The link between a robot's shoulder and elbow. Datum: the middle of its shoulder end, with y along both joint axes and x toward the elbow.

- **Shoulder end:** a flat plate lands on a face at y = 79. It comes from the shoulder axis at x = −108.2, z = −19.9, and brings six M4 screws on a 70 mm circle. Two 3 mm dowels lie on the same circle, square to the plate's direction.
- **Elbow end:** the axis is at x = 180.6. A drive cartridge sits on a face at y = 44 that looks the same way. It has a sleeve of Ø64.96, reaches 62 mm behind the face, and has six M4 screws on a 73 mm circle and one 3 mm dowel.
- A wire bundle of Ø5 runs inside from end to end.
- The shoulder gives up to 107 N m.
- Painted parts on both sides are Ø86.
- When the elbow is fully folded, an upright Ø86 barrel of the forearm stands beside the link, with its axis at x = 107.6, z = −82.2.
- 100 a year.

Two parallel faces, 35 mm apart in height, call for two upright barrels joined by a tube. Both barrels are Ø86, like the neighbours, and the tube between them is an oval about 70 mm across. That leaves 4 mm to the folded forearm; a tube as wide as the barrels would hit it.

As the wires and the drive fill the inside, the link is a closed hollow. It is sand cast in A356 round one core, which can leave through the two end openings. Welded tube would need a fixture and would warp at the seats.

The wall is 3.5 mm, chosen for casting and not for strength. Even if the full 107 N m bent the oval, its section modulus of about 11,400 mm³ would keep the stress at 9 MPa.

Only the ends are machined. The shoulder end is bored Ø61 and the elbow end Ø65, each in a rim 10 mm deep that holds the M4 threads and the dowels. The shoulder face has a 0.5 mm chamfer on its outer edge. Both seats are masked for painting.

The model, in CadQuery:

```python
"""Upper arm."""

import math
import cadquery as cq

J3_ACROSS = 53.5
J3_ALONG = 284.5

# size 20, J3
BOLT_CIRCLE, BOLT = 73, 4  # the gear unit's screw circle and screws
OUTPUT_Z = 35  # height of the output ring's face
SLEEVE_D, RIM = 65, 10  # pilot in the link, and the depth of the link's rim
PRESS = 0.02
DOWEL = 3
PLUG_ANGLE = 60
BARREL = 86
BARREL_RIM = 44
BARREL_CORNER = 24
CROWN = 0.035
PLATE_Y = BARREL_RIM + OUTPUT_Z
PLATE_SPAN = 110
COLUMN_CIRCLE = 70
COLUMN_BORE = 61
UPPER_COLUMN = cq.Vector(8, 0, math.sqrt(PLATE_SPAN ** 2 - 8 ** 2))
UPPER_TUBE = cq.Vector(J3_ACROSS, 0, J3_ALONG) - UPPER_COLUMN
LENGTH = UPPER_TUBE.Length
CAST_WALL, CAST_FILLET = 3.5, 2.2  # the links' wall, their inside corners
BLEND = 10
EDGE = 0.5  # chamfer on cut edges that a hand meets

# sections of the neck: x, y0, y1, half height
NECK = [(0, -41, 36, 37), (30, -41, 36, 37), (60, -40.5, 35, 37), (90, -39.5, 32, 35.5), (120, -39.5, 30, 35),
        (150, -40.5, 30, 36), (LENGTH, -41, 30, 36)]


def oval(x, y0, y1, half, inset):
    """A section across the neck, set in from its outline."""
    points = []
    for k in range(24):
        a = math.radians(360 * k / 24)
        points.append(cq.Vector(x, (y0 + y1) / 2 + ((y1 - y0) / 2 - inset) * math.cos(a), (half - inset) * math.sin(a)))
    return cq.Wire.assembleEdges([cq.Edge.makeSpline(points, periodic=True, parameters=list(range(25)))])


def neck(inset):
    return cq.Workplane(obj=cq.Solid.makeLoft([oval(*row, inset) for row in NECK]))


def barrel(x, rim, inset):
    """A round-ended barrel along y; its back is crowned for draft."""
    r = BARREL / 2 - inset
    back = inset - BARREL_RIM
    profile = (
        cq.Sketch()
        .polygon([(0, back), (r, back + CROWN * r), (r, rim), (0, rim), (0, back)])
        .vertices("not (<X or >Y)")
        .fillet(BARREL_CORNER - inset)
    )
    return (
        cq.Workplane(cq.Plane((x, 0, 0), (0, 0, -1), (1, 0, 0)))
        .placeSketch(profile)
        .revolve(360, (0, 0, 0), (0, 1, 0))
    )


def link_skin():
    skin = barrel(0, PLATE_Y, 0).union(barrel(LENGTH, BARREL_RIM, 0)).union(neck(0))
    around = skin.faces("not (%BSPLINE or %PLANE)").edges().vals()
    joints = [e for e in skin.faces("%BSPLINE").edges().vals() if any(e.isSame(o) for o in around)]
    return skin.newObject(joints).fillet(BLEND)


def link_room():
    """The hollow inside, which ends under the rims of the seats."""
    column = barrel(0, PLATE_Y - RIM, CAST_WALL).faces(">Y").edges().fillet(CAST_FILLET)
    cartridge = barrel(LENGTH, BARREL_RIM - RIM, CAST_WALL).faces(">Y").edges().fillet(CAST_FILLET)
    return column.union(cartridge).union(neck(CAST_WALL))


def drill(face, circle, count, first, d):
    """Like holes on a circle, through the rim of a seat."""
    return cq.Workplane(face).polarArray(circle / 2, first, 360, count).circle(d / 2).extrude(-(RIM + 0.5))


# the column's seat takes the link plate, which runs along its x
lying = cq.Plane(UPPER_COLUMN, UPPER_TUBE, UPPER_TUBE.cross(cq.Vector(0, 1, 0)))
column_face = cq.Plane((0, PLATE_Y, 0), lying.toLocalCoords(UPPER_COLUMN * 2), (0, 1, 0))

# the other takes a cartridge, turned so that its board's inlet plug looks toward the harness
cartridge_face = cq.Plane((LENGTH, BARREL_RIM, 0), (-1, 0, 0), (0, 1, 0))

link = link_skin().cut(link_room())

# bores
link = link.cut(cq.Workplane(column_face).circle(COLUMN_BORE / 2).extrude(-(RIM + 0.5)))
link = link.cut(cq.Workplane(cartridge_face).circle(SLEEVE_D / 2).extrude(-(RIM + 0.5)))
link = link.faces(">Y").edges().chamfer(EDGE)
link = (
    link.faces(cq.selectors.NearestToPointSelector((LENGTH, BARREL_RIM, 0)))
    .edges(cq.selectors.RadiusNthSelector(0))
    .chamfer(EDGE)
)

# screws and dowels
link = link.cut(drill(column_face, COLUMN_CIRCLE, 6, 0, 4))
link = link.cut(drill(column_face, COLUMN_CIRCLE, 2, 90, DOWEL - PRESS))
link = link.cut(drill(cartridge_face, BOLT_CIRCLE, 6, PLUG_ANGLE, BOLT))
link = link.cut(drill(cartridge_face, BOLT_CIRCLE, 1, PLUG_ANGLE + 30, DOWEL - PRESS))

result = link
```
